Between the two plates of a robot's suspension arm, an extension spring hooks onto a cross pin. We need the piece that keeps the plates 13 mm apart and carries the spring's eye. An M5 screw with a lock nut passes through both plates and clamps the piece between them. The eye is 2.5 mm wire, 13 mm wide inside; it is threaded on from one end before the plates are closed, and then has to stay within a quarter of a millimetre of the middle while it rocks. Its pull reaches 180 N with the arm on its stop. Dirt and water get in. Each robot has eight, which makes 1,200 a year.

A plain tube would hold the plates apart, but the eye could wander along it and rub on a plate. So I turn a groove in the middle, 2 mm wide for the 2.5 mm wire, with a 7 mm seat between 7.6 mm lands. The step is only 0.3 mm: the eye slides over the land easily, drops in, and the spring's pull keeps it there. The groove is narrower than the wire for a reason. The wire is round, and 0.3 mm above the seat it measures only 1.6 mm across, so in a 3 mm groove the eye could stray 0.7 mm from the middle where a quarter is allowed. A width of 2 mm leaves 0.19 mm each way, and the wire still reaches the seat.

The length is 13 mm, faced square because it sets the plates' gap. The bore is 5.3 mm, close round the M5 screw, so that some wall is left under the groove: 0.85 mm, or 16 mm² of section. Each kilonewton of clamping puts about 61 MPa there, so the screw's torque has to be limited at assembly. The spring's 180 N is small beside that, and the screw inside backs the tube up.

Free-cutting steel off the bar, with 0.2 mm chamfers and zinc plating.

The part in build123d (millimetres):

```python
"""Tip spacer."""

from build123d import *

ARM_GAP = 13
SPACER_BORE = 5.3
HOOK_LAND_D, HOOK_SEAT_D, HOOK_SEAT_W = 7.6, 7, 2  # a spring's eye slides over the land and drops into the seat, which is narrower than its round wire
CUT = Mode.SUBTRACT
UP = (Align.CENTER, Align.CENTER, Align.MIN)


def barrel(d, low, high, mode=Mode.ADD):
    """A cylinder about z in the part that is being built."""
    with Locations((0, 0, low)):
        Cylinder(d / 2, high - low, align=UP, mode=mode)


def neck(outside, d, low, high):
    """A groove about z in the part that is being built."""
    with BuildSketch(Plane.XY.offset(low)) as ring:
        Circle(outside / 2 + 1)
        Circle(d / 2, mode=CUT)
    extrude(ring.sketch, amount=high - low, mode=CUT)


d = HOOK_LAND_D
bore = SPACER_BORE
hook_seat = True

with BuildPart() as tube:
    barrel(d, -ARM_GAP / 2, ARM_GAP / 2)
    chamfer(tube.edges().filter_by(GeomType.CIRCLE), 0.2)
    if hook_seat:
        neck(d, HOOK_SEAT_D, -HOOK_SEAT_W / 2, HOOK_SEAT_W / 2)
    Hole(bore / 2)

result = tube.part
```
